A clamp in our drive tray is pushed shut by a torsion spring on a 3 mm rod, and that spring is yours. Shut, it should give at least 130 N mm. The clamp then turns 22 degrees further under one finger, and there the torque must stay below 250 N mm.

Looking along the rod toward the drive's connector end, one leg bears on the clamp's upright wall, 11 mm below the rod's axis and about 9 mm to the right. The other bears up against a fixed ceiling 7.2 mm above the axis, about 6 mm to the left. Round the rod there is room for a coil of 4 mm radius. Along it the first leg must lie at 19.5 mm from the drive's connector end, and an ear stands at 70.5. The air is dry and indoor; 200,000 a year.

The torque may not rise much over 22 degrees, so the spring needs many turns and a good preload. I take 1.4 wire in 301 spring stainless, coiled to a mean diameter of 5.4, with 13.1 turns. The rate is 187,000 × 1.4⁴ / (3667 × 5.4 × 13.1) = 2.8 N mm per degree. Wound 56 degrees when shut it gives 155 N mm, and 216 with the clamp open. The part is drawn in its shut state, with 4712 degrees of coil; the coiler must make it with 4656, or it has no preload.

The wire then sees 32 × 216 / (π × 1.4³) = 800 MPa, and on the inside of so tight a coil 1.24 times that, 990 MPa. Hard spring wire of this size, with a tensile strength of some 1,750 MPa, bears it.

The bore of 4.0 leaves room on the rod as the coil winds tighter, and the outside is 6.8. A pitch of 1.5 keeps the turns 0.1 apart, so they don't rub. The coil is about 20 long and ends well before the ear.

Both legs are straight, 13.9 to the clamp and 8.6 to the ceiling, so a coiler makes the spring without further bends.

The part in FreeCAD (millimetres):

```python
"""Retainer spring, drawn as it sits with the clamp shut, wound 56 degrees; free, its coil is 4656 degrees, not 4712.

z runs along the rod from the first leg, which lies 19.5 mm from the drive's connector end, toward the ear.
Turned 28 degrees about z the spring lies as fitted, with x to the right and y up.
"""

from math import cos, radians, sin

import FreeCAD as App
import Part
from FreeCAD import Vector

RETAINER_SPRING = (1.4, 2.7, 4712, 1.5, 13.9, 8.6)


def polar(centre, radius, angle):
    return centre[0] + radius * cos(radians(angle)), centre[1] + radius * sin(radians(angle))


def spring_tips(wire, radius, wound, pitch, first, last):
    return Vector(radius, -first, 0), Vector(*polar(polar((0, 0), radius, wound), last, wound + 90), pitch * wound / 360)


def torsion_spring(wire, radius, wound, pitch, first, last):
    """A right-hand coil up z from the x axis, with a straight leg at each end."""
    start, end = spring_tips(wire, radius, wound, pitch, first, last)
    coil = Part.makeHelix(pitch, pitch * wound / 360, radius).Edges[0]
    path = Part.Wire(
        [
            Part.makeLine(start, coil.valueAt(coil.FirstParameter)),
            coil,
            Part.makeLine(coil.valueAt(coil.LastParameter), end),
        ]
    )
    profile = Part.Wire(Part.makeCircle(wire / 2, start, Vector(0, 1, 0)))
    return path.makePipeShell([profile], True, False)


result = torsion_spring(*RETAINER_SPRING)
Part.show(result)
```
